- Links a hinged plastic service cover to the steel tube that it turns with; one inside each side wall. 300 a year.
- Datum: x forward and z up along the cover's side wall.
- Cover: 3.5 mm wall, with M6 × 12 screws from outside at x 213 and x 381, both at z 28. Under each head is a 1.6 mm washer.
- Tube: 25 × 25 mm, its end against the part's inner face, centred at x 420, z 32. This joint is permanent.
- The wall's lower edge is at z 0 ahead of x 152 and rises behind that. Nothing may show below it.
- Load: someone lifts the cover at one rear corner with 60 N, 470 mm behind the tube.
- Outdoors; nuts inside cannot be reached once the cover is on.

The cover's wall is too soft to take the hinge moment at one point. A steel strip inside spreads it over two screws 168 mm apart. Lifting at one corner loads the rear screw most, with only 60 × 431 / 168 = 154 N.

I laser-cut it from 6.35 mm S235. That thickness holds an M6 thread directly, so no nuts are needed, and the 12 mm screws engage it fully.

The strip is 252 mm long, from x 185 to 437. It is 28 mm high at the rear and grows to 36 mm at the front, where the tube is welded on. The tube's end then has at least 4 mm of plate around it for the fillet weld.

Its lower edge at z 14 stays hidden behind the cover's wall.

The model, in build123d:

```python
"""Wing plate, drawn lying flat: Y here is the brief's z, and the thickness runs along Z."""

from build123d import *

T6 = 6.35
COVER_SCREWS = [(213, 28), (381, 28)]


def outline(points):
    """A polygon; a third number rounds that corner."""
    with BuildSketch() as sketch:
        area = sum(a[0] * b[1] - b[0] * a[1] for a, b in zip(points, points[1:] + points[:1]))
        Polygon(*[p[:2] for p in (points if area > 0 else points[::-1])], align=None)
        for x, y, *r in points:
            if r and r[0]:
                fillet(sketch.vertices().sort_by_distance((x, y, 0))[0], r[0])
    return sketch.sketch


def sized(spots, d):
    return [(*p, d) for p in spots]


face = outline([(185, 14, 8), (437, 14, 3), (437, 50, 3), (185, 42, 8)])
t = T6
holes = sized(COVER_SCREWS, 6)
windows = ()

with BuildPart() as piece:
    with BuildSketch():
        add(face)
        for x, y, d in holes:
            with Locations((x, y)):
                Circle(d / 2, mode=Mode.SUBTRACT)
        for window in windows:
            add(window, mode=Mode.SUBTRACT)
    extrude(amount=t, dir=(0, 0, 1))

result = piece.part
```
